In a robot's base joint, this part connects the gear's output ring to the fixed foot. Heights are from the foot's face.

- Foot, below: twelve M6 threads on 158 mm, pilot bore 136 mm, 5 mm dowel on the same circle, midway between two threads.
- Gear, above, its face at 8 mm: a ring 170 mm outside, clamped by the foot's screws passing through it. Inside 135 mm the gear has a thin flexing diaphragm that nothing may touch. An O-ring of 140 mm bore seals against this part.
- Round it: a housing bore of 173 mm that turns, with a rubber lip seal 3 mm thick between 0.6 and 4.6 mm.
- Centre: a 30 mm tube, 27.8 mm bore, to be held square; 9 mm is free below the face.
- With the joint off its foot, the gear must stay on this part. For that it has two 3.4 mm holes on the 158 mm circle, opposite each other, midway between screws and a quarter turn from the dowel.
- Peak torque 802 N m; grease inside, carton dust outside. 120 a year.

All the working faces are round and share one axis, so the part is turned from 6061 bar, with the gear's and the tube's seats cut in one chucking.

Friction carries the torque. Twelve M6 screws at about 10 kN, on a 79 mm radius with a coefficient of 0.15, hold 1,420 N m against 802.

A 2 mm high lip centres the gear on its 170 mm outside. Within 136 mm the face drops by 1 mm, so only the rim is clamped and the diaphragm is free; the O-ring still lies on the rim. The seal runs on a 167 mm track. Bare aluminium would wear there, so the part is hard-anodised. Above the track the rim grows to 172.5 mm, 0.25 mm short of the bore, which leaves the lip about 1.2 mm of wall.

The hub reaches 9 mm down and gives the tube a 15 mm long seat with a stop. Two M3 threads hold the gear when the main screws are out.

The part in build123d (millimetres):

```python
"""Output flange 40. Hard-anodised, for the lip of the output seal."""

import math
from dataclasses import dataclass, replace
from build123d import *

EDGE = 0.5  # lead-in chamfer
PILOT_PLAY = 0.08
REGISTER_PLAY = 0.02  # on the diameter of the seats that centre the gear and the tube
COAXIAL = 0.02
RUNNING_GAP = 0.6
PITCH = {3: 0.5, 4: 0.7, 5: 0.8, 6: 1, 8: 1.25, 10: 1.5, 12: 1.75, 20: 2.5, 9.728: 0.907, 13.157: 1.337}
CLEAR = {3: 3.4, 4: 4.5, 5: 5.5, 6: 6.6, 8: 9, 10: 11, 12: 13.5}
UP, DOWN = (0, 0, 1), (0, 0, -1)


@dataclass(frozen=True)
class Mount:
    """A bolted face: tapped circle, pilot bore and one dowel"""

    circle: float
    screw: int
    thread: float
    pilot: float
    dowel: int
    count: int = 12
    spigot: float = 4
    hub: float = 9  # round the output tube


@dataclass(frozen=True, eq=False)
class Board:
    """A drive board, in the frame of its motor"""

    name: str
    radius: float
    ends: tuple
    sockets: dict  # (x, y) of the middle of their pins
    head: float  # angle of the encoder's read head under it
    phases: tuple  # angles at which the motor's leads come out
    brake_lead: float  # likewise


@dataclass(frozen=True)
class Motor:
    """A motor cartridge with its brake and encoders. z runs from the gear's top toward the cap"""

    name: str
    frame: str  # motors of one frame share bearings, end shield and encoders
    rating: str
    nose: float  # of the shaft, in the wave generator
    hub: tuple  # the housing's pilot, wide enough for the wave generator to come out with it, and its shoulder
    seat: float  # on the bulkhead
    foot: float  # of the barrel, above the heads of the gear's screws
    barrel: float
    stator: tuple  # outside, bore, stack, end turns
    bearing: tuple  # number, bore, outside, width
    spring: tuple  # behind the rear bearing: its strip's width and thickness, waves a turn, free height, N when fitted
    seal: tuple  # outside, width
    tube: tuple  # output tube: outside, bore
    tube_bearing: tuple  # number, bore, outside, width
    tube_seal: tuple  # outside, width
    shield: tuple  # outside, tie circle, tie screw, its length
    brake: tuple  # outside, height, bolt circle, screw, its length
    brake_name: str
    brake_torque: float
    brake_hub: float  # across its flats
    flat: float  # depth of the shaft's flats
    ring: tuple  # encoder rings: outside, and the motor ring's bore
    board: Board
    sink: tuple  # from and to along -x, of the heat sink's foot
    lead: float
    cord: float  # of the O-rings that shut the gear's grease in
    grams: tuple  # stator, magnets, brake
    coaxial: float = COAXIAL  # of the front bearing's seat to the pilot

    front_bearing = property(lambda m: m.seal[1] + 2.5)
    floor = property(lambda m: m.front_bearing + m.bearing[3])
    stack_foot = property(lambda m: m.floor + 1 + m.stator[3])
    rear_bearing = property(lambda m: m.stack_foot + m.stator[2] + m.stator[3] + 1)
    top = property(lambda m: m.rear_bearing + SHIELD_SPIGOT)
    shield_height = property(lambda m: m.bearing[3] + SPRING_ROOM + SHIELD_FLOOR)
    shield_top = property(lambda m: m.rear_bearing + m.shield_height)
    brake_top = property(lambda m: m.shield_top + m.brake[1])
    carrier_top = property(lambda m: m.brake_top + CARRIER_T)
    ring_z = property(lambda m: m.carrier_top + 1)
    board_z = property(lambda m: m.carrier_top + SPACER)
    plate_z = property(lambda m: m.board_z + BOARD_T + SPACER)
    shaft_end = property(lambda m: m.bearing[1] - 1)
    shaft_flat = property(lambda m: m.shaft_end / 2 - m.flat)
    magnet_seat = property(lambda m: m.bearing[1] + round((m.bearing[2] - m.bearing[1]) / 4))
    lead_z = property(lambda m: m.rear_bearing - m.lead / 2 - 1)


@dataclass(frozen=True)
class Gear:
    """A strain wave gear with its crossed roller bearing. z runs from the driven link's face toward the cap

    A hat gear drives the link by the bearing's outer ring, and bears large tilting moments. A cup gear drives it by the inner ring, and gives more torque for its size.
    """

    name: str
    model: str
    ratio: int
    torques: tuple  # N m at the output: lasting, peak
    motor: Motor
    mount: Mount
    flange: float  # output flange, thickness
    skirt: float  # the housing's bore round the gear
    seal: tuple  # the lip seal in that bore: section, width
    outside: float
    length: float
    race: tuple  # roller bearing: diameter, height
    flex: float  # flexspline, outside
    pilot: tuple  # in the bulkhead: diameter, depth
    fixing: tuple  # the circular spline's screws: circle, count, first angle, size, length
    output_screw: float  # length
    keyholes: tuple  # angles of the holes in the bulkhead through which a key reaches the output screws
    grams: float
    keeper: float = 0  # length of the two screws that keep a hat gear on its output flange
    cup: tuple = ()  # diameter of its case; circle and size of the screws in its inner ring

    foot = property(lambda g: g.flange - CUP_RECESS * bool(g.cup))
    top = property(lambda g: g.foot + g.length)
    bulkhead = property(lambda g: g.top - g.pilot[1])
    face = property(lambda g: g.bulkhead if g.cup else g.top)  # that the screws draw against the bulkhead
    seat = property(lambda g: g.top + g.motor.seat)
    track = property(lambda g: g.skirt - 2 * g.seal[0])  # diameter of the rebate in the output flange that the seal's lip runs on
    track_top = property(lambda g: RUNNING_GAP + g.seal[1] + 0.4)


SPRING_ROOM = 2.5
SHIELD_FLOOR = 2
SHIELD_SPIGOT = 2
CARRIER_T = 3
SPACER = 15
BOARD_T = 1.6
CUP_RECESS = 2
SMALL_SOCKETS = {"bore signal": (-37, 33), "branch signal": (0, -38), "brake": (-43, -28)}
DRIVE_BOARD = Board("Drive board", 56, (-60, 40), SMALL_SOCKETS | {"bore": (-50, 22), "branch": (-50, -22), "motor": (-50, 0), "wrists": (-39.5, 24.5), "encoder": (0, -48)}, 270, (170, 180, 190), 230)
MOTOR_115 = Motor(name="115", frame="115", rating="1600 W, 5 N m", nose=17, hub=(103, 111), seat=9.5, foot=16, barrel=125, stator=(115, 74, 26, 7), bearing=(6908, 40, 62, 12), seal=(52, 7),
                  spring=(4.5, 0.6, 4, 4.9, 600), tube=(30, 27.8), tube_bearing=(6706, 30, 37, 4), tube_seal=(40, 4), shield=(150, 141, 5, 80), brake=(110, 22, 98, 4, 35), brake_name="115", brake_torque=6, brake_hub=46, flat=1.3,
                  ring=(54, 44), board=DRIVE_BOARD, sink=(57.5, 72), lead=4.4, cord=1.5, grams=(1150, 380, 1000))
BASE_MOTOR = replace(MOTOR_115, brake_name="115S", brake_torque=2)
BASE_GEAR = Gear(name="40", model="SHG-40-120-2SH", ratio=120, torques=(450, 802), motor=BASE_MOTOR, mount=Mount(158, 6, 14, 136, 5), flange=8, skirt=173, seal=(3, 4),
                 outside=170, length=53, race=(134, 30), flex=102, pilot=(134, 3), fixing=(122, 16, 0, 6, 20), output_screw=50, keyholes=(60, 300), grams=5090, keeper=35)
FLANGE_LIP = 2


@dataclass(frozen=True)
class Drilling:
    """kind: drill, flat (flat-bottomed), ream, tap (blind), tap through or mark (a notch in an edge). Threads are drawn at the major diameter."""

    at: tuple
    along: tuple
    d: float
    depth: float
    kind: str = "drill"
    sink: float = 0

    core = property(lambda h: round(h.d - PITCH[h.d], 1) if "tap" in h.kind else h.d)
    drilled = property(lambda h: h.depth + (3 * PITCH[h.d] if h.kind == "tap" else 0))


def polar(r, degrees):
    return r * math.cos(math.radians(degrees)), r * math.sin(math.radians(degrees))


def bolt_circle(diameter, count, start=0):
    return [polar(diameter / 2, start + 360 * k / count) for k in range(count)]


def holes_at(points, z, along, d, depth, kind="drill", sink=0):
    return [Drilling((x, y, z), along, d, depth, kind, sink) for x, y in points]


def drill(holes):
    """Takes the holes out of the part that is being built."""
    for wide in (False, True):
        tools = []
        for h in holes:
            axis = Plane(h.at, z_dir=h.along)
            if wide:
                tools.append(Solid.make_cylinder(h.d / 2, h.depth, axis))
            elif h.kind == "tap":
                tools.append(Solid.make_cylinder(h.core / 2, h.drilled, axis))
            elif h.sink:
                tools.append(Solid.make_cone(h.sink / 2, h.d / 2, (h.sink - h.d) / 2, axis))
        if tools:
            add(tools, mode=Mode.SUBTRACT)


def outline(points, plane=Plane.XY):
    """A face through corners (u, v), or (u, v, radius)."""
    face = Face(Wire.make_polygon([p[:2] for p in points]))
    for u, v, radius in (p for p in points if len(p) == 3):
        face = face.fillet_2d(radius, [min(face.vertices(), key=lambda c: math.hypot(c.X - u, c.Y - v))])
    return plane.from_local_coords(face if face.normal_at().Z > 0 else -face)


def chamfered(points):
    """Corners (r, z), with each (r, z, chamfer) broken into two."""
    result = []
    for before, p, after in zip(points[-1:] + points[:-1], points, points[1:] + points[:1]):
        if len(p) == 2:
            result.append(p)
            continue
        for q in (before, after):
            share = p[2] / math.dist(p[:2], q[:2])
            result.append((p[0] + (q[0] - p[0]) * share, p[1] + (q[1] - p[1]) * share))
    return result


def half_section(points):
    return outline(chamfered(points), Plane.XZ)


def dowel_place(m):
    return polar(m.circle / 2, 180 / m.count)


def flange_holes(m, thickness):
    """Through a flange that lies on a bolted face."""
    return holes_at(bolt_circle(m.circle, m.count), thickness, DOWN, CLEAR[m.screw], thickness) + holes_at([dowel_place(m)], thickness, DOWN, m.dowel + 0.1, thickness)


def output_flange_section(g):
    """A cup gear's inner ring stands in its recess. A hat gear is centred by its lip, and clamped only at the rim: the diaphragm lies free."""
    m, t, rim, tube = g.mount, g.flange, g.skirt / 2 - 0.25, (g.motor.tube[0] + REGISTER_PLAY) / 2
    front, mouth, hub = (m.pilot - PILOT_PLAY) / 2, g.motor.tube[1] / 2, g.motor.tube[0] / 2 + 4
    recess, lip, land = (g.race[0] + REGISTER_PLAY) / 2, (g.outside + REGISTER_PLAY) / 2, g.race[0] / 2 + 1
    if g.cup:
        back = [(rim, t, 0.3), (recess, t, EDGE), (recess, g.foot), (tube, g.foot, EDGE)]
    else:
        back = [(rim, t + FLANGE_LIP, 0.3), (lip, t + FLANGE_LIP, EDGE), (lip, t), (land, t), (land, t - 1), (tube, t - 1, EDGE)]
    return [(mouth, -m.hub, 0.3), (hub, -m.hub, EDGE), (hub, -m.spigot), (front, -m.spigot, EDGE), (front, 0), (g.track / 2, 0, 0.3), (g.track / 2, g.track_top), (rim, g.track_top, 0.3),
            *back, (tube, 1 - m.hub), (mouth, 1 - m.hub)]


def cup_screw_places(g):
    return bolt_circle(g.cup[1], 8)


def keeper_places(g):
    return bolt_circle(g.mount.circle, 2, 90 + 180 / g.mount.count)


def output_flange_holes(g):
    """From the gear's side on a cup gear's flange; a hat gear's is drilled from the link's side, clear of its lip."""
    holes = flange_holes(g.mount, g.flange)
    if g.cup:
        return holes + holes_at(cup_screw_places(g), g.foot, DOWN, CLEAR[g.cup[2]], g.foot + g.mount.spigot)
    return [replace(h, at=(*h.at[:2], 0), along=UP) for h in holes] + holes_at(keeper_places(g), 0, UP, 3, g.flange, "tap through")


g = BASE_GEAR

with BuildPart() as flange:
    revolve(half_section(output_flange_section(g)), Axis.Z)
    drill(output_flange_holes(g))

result = flange.part
```
